- Keeps the nut of a small screw drive from turning, and ends its stroke at both ends.
- Datum: the gearbox's front face, which has a tapped M3 hole 8 mm from the screw's axis and parallel to it.
- The nut is 9 mm long and slides on this part through a 4.1 mm hole. At one end of its stroke its near face is 2 mm from the datum; at the other its far face is at 24.9 mm.
- A rubber bumper lies at each end: 3.9 mm bore, 7.5 mm outside, 2 mm thick.
- The screw turns the nut with up to 120 N mm. The nut may run into the outer bumper with 280 N.
- Greased with MoS2 paste, under a soft glove.
- It goes in after the nut, through it, from the front. 400 a year.

The nut pushes sideways with 120 / 8 = 15 N, and at the far end of its stroke that acts about 20 mm from the gearbox. A single turned piece of 42CrMo4 takes it.

The rod is 3.97 mm thick, which leaves 0.13 mm in the nut and holds the bumpers by their 3.9 mm bores. From shoulder to head it measures 26.9 mm: the nut's last position plus a bumper. The 8 mm head backs the whole bumper.

The M3 end is 5 mm long: 3.9 mm of thread, and behind it 1.1 mm of relief, 2.3 mm thick, so the shoulder seats squarely on the gearbox. That relief is the weakest section. Bending gives 15 × 20.4 / 1.19 = 257 MPa and the end stop adds 280 / 4.15 = 67 MPa, which leaves a free-cutting steel little margin.

A slot of 1.5 × 0.8 mm in the head takes a screwdriver from the front.

CAD program (CadQuery, mm):

```python
"""Guide rod."""

import math
import cadquery as cq

RUN = 0.03
COVER_X, COVER_T = -39, 4
CASE_X = COVER_X - COVER_T
CASE_DEPTH = 15
CASE_FRONT = CASE_X - CASE_DEPTH
GUIDE_D = 4
GUIDE_THREAD = 5
GUIDE_HEAD_D = 8
GUIDE_HEAD_T = 1.8
GUIDE_RELIEF = (2.3, -1.1)
NUT_L = 9
TRUNNION_AHEAD = 1.5
BUMPER_T = 2
THUMB_PIVOT = (-76, -17)
THUMB_RANGE, SLOT_OFFSET = (-19.5, 24.5), 2  # the thumb's angles, open and shut; the slots through which the nut moves the thumb stand so far behind its pivot
HEAD_SLOT = (1.5, 0.8)

THUMB_OPEN = math.radians(THUMB_RANGE[0])
NUT_OPEN = THUMB_PIVOT[0] + (SLOT_OFFSET - THUMB_PIVOT[1] * math.sin(THUMB_OPEN)) / math.cos(THUMB_OPEN)
GUIDE_L = round(CASE_FRONT - NUT_OPEN + NUT_L / 2 - TRUNNION_AHEAD + BUMPER_T, 1)
TOP = GUIDE_L + GUIDE_HEAD_T

# Half the section of the rod: (diameter, z)
GUIDE_ROD = [
    (0, -GUIDE_THREAD),
    (3 - 2 * 0.4, -GUIDE_THREAD),
    (3, -GUIDE_THREAD + 0.4),
    (3, GUIDE_RELIEF[1]),
    GUIDE_RELIEF,
    (GUIDE_RELIEF[0], 0),
    (GUIDE_D - RUN, 0),
    (GUIDE_D - RUN, GUIDE_L),
    (GUIDE_HEAD_D, GUIDE_L),
    (GUIDE_HEAD_D, TOP - 0.3),
    (GUIDE_HEAD_D - 2 * 0.3, TOP),
    (0, TOP),
]

rod = (
    cq.Workplane("XZ")
    .polyline([(d / 2, z) for d, z in GUIDE_ROD])
    .close()
    .revolve(360, (0, 0), (0, 1))
)

head_slot = (
    cq.Workplane("XY", origin=(0, 0, TOP))
    .rect(20, HEAD_SLOT[0])
    .extrude(-HEAD_SLOT[1])
)

result = rod.cut(head_slot)
```
